- Supports the short 8 mm shaft between a bevel gear and the last reducer in a robot's wrist.
- Datum: wrist centre, measured along the shaft.
- Wrist body: bore 26 mm from 12 to 36, then 40 mm up to 49.
- Reducer: its face closes the bore at 49. Its 16 mm input hub reaches back to 42 and has a set screw at 45.5, which is tightened on the bench before the unit goes into the body.
- Gear: back face at 22. Shaft collar: 10.4 mm across, from 39 to 42.
- Two 688 bearings (8 x 16 x 5), internal clearance 2 to 13 µm, and one seal 8 x 14 x 4.
- Gear grease must not reach the reducer.
- Up to 5,200 rpm; about 85 N across the shaft, 8 mm from the datum.
- Annual quantity: 300.

Gear and collar fix the bearings: one starts at 22 mm, the other ends at 39 mm. Their middles are 12 mm apart, so the overhung gear loads the nearer one with 85 × 28.5 / 12 = 202 N. The seal sits between them in a 14 mm bore, where it stops the gear grease.

Pressing such small bearings in would use up their clearance. Their seats are therefore 16.01 mm, a sliding fit, and retaining compound holds the rings.

Outside, a 25.98 mm barrel centres the sleeve in the 26 mm bore. The wider end is only 39.6 mm in a 40 mm bore, so the two diameters don't fight over position. Its shoulder rests at 36 mm, with liquid gasket that keeps the gear grease from creeping round the outside, and its end is flush with the reducer's face. A 30 mm recess there takes the input hub, and a 4 mm cross hole lets a key reach the set screw.

All of it is round, so it is turned from 6061-T6 bar.

The part in CadQuery (millimetres):

```python
"""Bearing sleeve. Its gear end is at z = 0, 22 mm from the wrist centre, and z runs toward the reducer."""

import cadquery as cq

LEAD_IN = 0.5  # chamfer on bores, spigots and shaft ends
PLAY = 0.04  # off a spigot that centres in a bore
TWIST_SEAT = 49
MITRE_BACK = 22
WAVE_FLANGE = 5
WAVE_SCREW = -8.5

SMALL_LEAD_IN = 0.3
SPINDLE_SEAT = (16 + PLAY / 4, 5)  # H7: a 688 bearing slides in and is bonded, as pressing would close its clearance

spigot_r = (26 - PLAY / 2) / 2
flange_r = 39.6 / 2
seat_r = SPINDLE_SEAT[0] / 2

outside = [
    (spigot_r - LEAD_IN, 0),
    (spigot_r, LEAD_IN),
    (spigot_r, 14),
    (flange_r - LEAD_IN, 14),
    (flange_r, 14 + LEAD_IN),
    (flange_r, 27 - LEAD_IN),
    (flange_r - LEAD_IN, 27),
]

# a seal between two 688 bearings
inside = [
    (seat_r + SMALL_LEAD_IN, 0),
    (seat_r, SMALL_LEAD_IN),
    (seat_r, 5),
    (7 + SMALL_LEAD_IN, 5),
    (7, 5 + SMALL_LEAD_IN),
    (7, 12 - SMALL_LEAD_IN),
    (7 + SMALL_LEAD_IN, 12),
    (seat_r, 12),
    (seat_r, 17 - SMALL_LEAD_IN),
    (seat_r + SMALL_LEAD_IN, 17),
    (15, 17),
    (15, 27 - LEAD_IN),
    (15 + LEAD_IN, 27),
]

sleeve = (
    cq.Workplane("XZ")
    .polyline(outside + inside[::-1])
    .close()
    .revolve(360, (0, 0, 0), (0, 1, 0))
)

# way for the hexagon key
keyhole_z = TWIST_SEAT + WAVE_FLANGE + WAVE_SCREW - MITRE_BACK
keyhole = (
    cq.Workplane("YZ", origin=(flange_r + 1, 0, keyhole_z))
    .circle(4 / 2)
    .extrude(-(6 + 1))
)

result = sleeve.cut(keyhole)
```
